- A tailstock presses this centre onto the end of a turning screw that has no centre hole. It turns with the screw.
- Screw ends: M6 to M10.
- Thrust 40 N; speed up to 200 rpm.
- Datum: the centre's open rear face. Two 5 x 13 x 4 mm ball bearings sit on a fixed arbor, at 4 to 8 and 12 to 16 mm from the datum.
- Between their outer rings lies a steel spacer, 12.98 mm in diameter and 4 mm long. It may be pressed on from the side; the bearings may not.
- The arbor ends 1.8 mm beyond the second bearing and carries a 7 mm clip there.
- The screw is met about 45 mm from the datum.
- Operators swap centres with a hand key. When idle, it stands nose down in a hole 12.3 mm wide and 7 mm deep.
- 300 a year, used near adhesive.

A screw without a centre hole has to be caught by its rim. I sink a 90 degree cup, 11 mm across, into the nose: an M10 end still seats inside it, and smaller ends centre themselves deeper. The 12 mm nose fits the storage hole.

The piece is turned from brass bar. Its 13.01 mm bore slides over both bearings, and a shoulder 16 mm deep passes the 40 N to the outer ring. Beyond the shoulder an 11 mm recess, 2.5 mm deep, clears the clip and the arbor's end.

One M3 set screw holds the centre on. It sits 10 mm from the open face, over the middle of the spacer, so tightening it can't distort a bearing. The hub is 18 mm in diameter, which leaves a 2.5 mm wall there: five turns of thread. Loosening that one screw frees the centre.

The model, in build123d:

```python
"""Cup centre. Slides onto the bearings in the pointed centre's place"""

from collections import namedtuple
from build123d import *

PITCH = {2: 0.4, 3: 0.5, 4: 0.7, 5: 0.8, 6: 1.0}
SEAT_PLAY = 0.01
CENTRE_BEARING = (5, 13, 4)
SPACER_L = 4
ARBOR_X = 30
ARBOR_STEP = 10
ARBOR_CLIP = ARBOR_STEP + 2 * CENTRE_BEARING[2] + SPACER_L
CENTRE_SEAT = CENTRE_BEARING[1] + SEAT_PLAY
CENTRE_X = 24
CENTRE_D = 18
CENTRE_BODY = 21
CENTRE_L = 45
CENTRE_LOCK = 10
CENTRE_SHOULDER = CENTRE_X - ARBOR_X + ARBOR_CLIP
CENTRE_HUB = [(CENTRE_D - 1, 0), (CENTRE_D, 0.5), (CENTRE_D, CENTRE_BODY - 1), (CENTRE_D - 2, CENTRE_BODY)]
CENTRE_INSIDE = [(CENTRE_SEAT + 1, 0), (CENTRE_SEAT, 0.5), (CENTRE_SEAT, CENTRE_SHOULDER), (11, CENTRE_SHOULDER), (11, CENTRE_SHOULDER + 2.5)]
HOLLOW_NOSE, HOLLOW_MOUTH = 12, 11  # the change centre's 90 degree cup, for long screws without a centre hole
HOLLOW_OUTSIDE = [*CENTRE_HUB, (HOLLOW_NOSE, CENTRE_BODY), (HOLLOW_NOSE, CENTRE_L)]
RIGHT, LEFT, BACK, FRONT, UP, DOWN = (Vector(v) for v in ((1, 0, 0), (-1, 0, 0), (0, 1, 0), (0, -1, 0), (0, 0, 1), (0, 0, -1)))
ON_TOP = (Align.CENTER, Align.CENTER, Align.MAX)


def facing(at, way=UP, x=None):
    """The place whose z axis leaves `at` along `way`."""
    return Location(Plane(origin=at, x_dir=x, z_dir=way))


HoleRow = namedtuple("HoleRow", "kind d at way depth through size")
hole_chart = []


def charted(kind, d, places, way, depth, through, size=0):
    hole_chart.extend(HoleRow(kind, d, Vector(at), Vector(way), depth, through, size) for at in places)
    return Locations(*[facing(at, way) for at in places])


def tapped(d, places, way, depth, through=False, pitch=None):
    pitch = pitch or PITCH[d]
    with charted("tap", d, places, way, depth, through, pitch):
        Hole(d / 2, depth)
        if not through:
            Hole((d - pitch) / 2, depth + 2 * pitch)


def half_section(contour):
    """The face between the z axis and a contour of (diameter, z) points."""
    points = [(d / 2, z) for d, z in contour]
    with BuildSketch(Plane.XZ) as sketch:
        with BuildLine():
            Polyline((0, points[0][1]), *points, (0, points[-1][1]), close=True)
        make_face()
    return sketch.sketch


def centre_hub():
    revolve(half_section(CENTRE_INSIDE), Axis.Z, mode=Mode.SUBTRACT)
    tapped(3, [(CENTRE_D / 2, 0, CENTRE_LOCK)], RIGHT, (CENTRE_D - CENTRE_BEARING[1]) / 2 + 0.5, through=True)


with BuildPart() as part:
    revolve(half_section(HOLLOW_OUTSIDE), Axis.Z)
    centre_hub()
    with Locations((0, 0, CENTRE_L)):
        Cone(0, HOLLOW_MOUTH / 2, HOLLOW_MOUTH / 2, align=ON_TOP, mode=Mode.SUBTRACT)

result = part.part
```
